A hoist's planetary reducer turns the rope drum through this part, with 61 N m at full load and up to 102 N m in an emergency stop, in both directions. From the shoulder of the reducer's shaft, the 25 mm shaft runs on for 35.5 mm with an 8 x 7 x 32 key starting at 1.5 mm, its top 15.5 mm from the axis; the shoulder is 30 mm across, and the reducer's face lies 4.5 mm behind it. Six ISO 7379 shoulder screws, 8 x 20 with 11 mm of M6 thread, stand on a 70 mm circle and reach into soft bushes in the drum's hub, which begin 14 mm from the shoulder, inside a hub cavity 87 mm across to 14.5 mm and 46 mm across to 38 mm; 200 are needed a year.

The part is a disc for the pins and a boss for the key. Both are turned from C45, with face, recess and bore in one chucking so that they run true.

The disc is 15 mm thick: 3.5 mm of milled seat holds each pin's shoulder, and 11.5 mm below it takes the 11 mm thread. Each pin is drawn tight on its seat's flat floor, so the thread is not left to carry the bending. At 84 mm across, the disc leaves 3 mm outside the seats and 1.5 mm to the hub.

The 44 mm boss runs to the shaft's end, so the whole key works. At 102 N m its flank carries 8,160 N on 24 x 3 mm, or 113 MPa, which C45 bears. The keyway is broached.

A 33 mm recess clears the shaft's shoulder, so the flange seats on it, 1 mm off the reducer. An M6 set screw bears on the key and holds it there.

CAD program (build123d, mm):

```python
"""Drive flange. Keyed to the reducer's shaft, against its shoulder, which lies at z = 66.5; z runs along the shaft, away from the reducer."""

import math
from build123d import *

LEAD = 0.5  # lead-in chamfer
CUT = Mode.SUBTRACT
X = Vector(1, 0, 0)
Y = Vector(0, 1, 0)


def on(point, axis, across=None):
    """The place at point whose z runs along axis."""
    return Plane(point, x_dir=across, z_dir=axis).location


def along_x(x, y=0, z=0):
    """The place at a point whose z runs along x; its own x and y run along y and z."""
    return on((x, y, z), X, Y)


def polar(r, degrees):
    return r * math.cos(math.radians(degrees)), r * math.sin(math.radians(degrees))


def block(xs, ys, zs, mode=Mode.ADD):
    """A box between two values on each axis."""
    with Locations(Pos(sum(xs) / 2, sum(ys) / 2, sum(zs) / 2)):
        Box(abs(xs[1] - xs[0]), abs(ys[1] - ys[0]), abs(zs[1] - zs[0]), mode=mode)


def rod(d, start, end, *places, mode=Mode.ADD):
    """A round from start to end along the z of each place."""
    with Locations(*(places or [(0, 0)])):
        with Locations((0, 0, (start + end) / 2)):
            Cylinder(d / 2, abs(end - start), mode=mode)


def bore(d, start, end, *places):
    rod(d, start, end, *places, mode=CUT)


def rims(part, z, d=None):
    """The round edges of a part at height z; with d, only those of that diameter."""
    return [e for e in part.edges().filter_by(GeomType.CIRCLE) if abs(e.arc_center.Z - z) < 1e-3 and abs(e.normal().Z) > 0.99 and (d is None or abs(2 * e.radius - d) < 1e-3)]


HUB_FILLET = 0.8
OUTPUT_D = 25
OUTPUT_SHOULDER = 66.5
KEY = (8, 7, 32)
KEYWAY = 15.8
DRIVE_FLANGE_D, DRIVE_FLANGE_X, DRIVE_BOSS, DRIVE_RECESS, DRIVE_SEAT = 84, (63, 78), 44, 33, 3.5
DRIVE_PIN = (8, 20)
DRIVE_PINS = [polar(35, 30 + 60 * k) for k in range(6)]
SET_SCREW_X = 92
OUTPUT_END = 102
SHOULDER_THREAD = (6, 11)

front, back = DRIVE_FLANGE_X
with BuildPart() as flange:
    rod(DRIVE_FLANGE_D, front, back)
    rod(DRIVE_BOSS, back, OUTPUT_END)
    fillet(rims(flange, back, DRIVE_BOSS), HUB_FILLET)
    bore(DRIVE_RECESS, front, OUTPUT_SHOULDER)
    bore(OUTPUT_D, front, OUTPUT_END)  # H7
    chamfer(rims(flange, OUTPUT_SHOULDER, OUTPUT_D) + rims(flange, OUTPUT_END, DRIVE_BOSS), LEAD)
    block((0, KEYWAY), (-KEY[0] / 2, KEY[0] / 2), (front, OUTPUT_END), CUT)
    bore(DRIVE_PIN[0], back - DRIVE_SEAT, back, *DRIVE_PINS)
    bore(SHOULDER_THREAD[0], front, back, *DRIVE_PINS)
    bore(6, 0, DRIVE_BOSS, along_x(0, 0, SET_SCREW_X))

result = flange.part
```
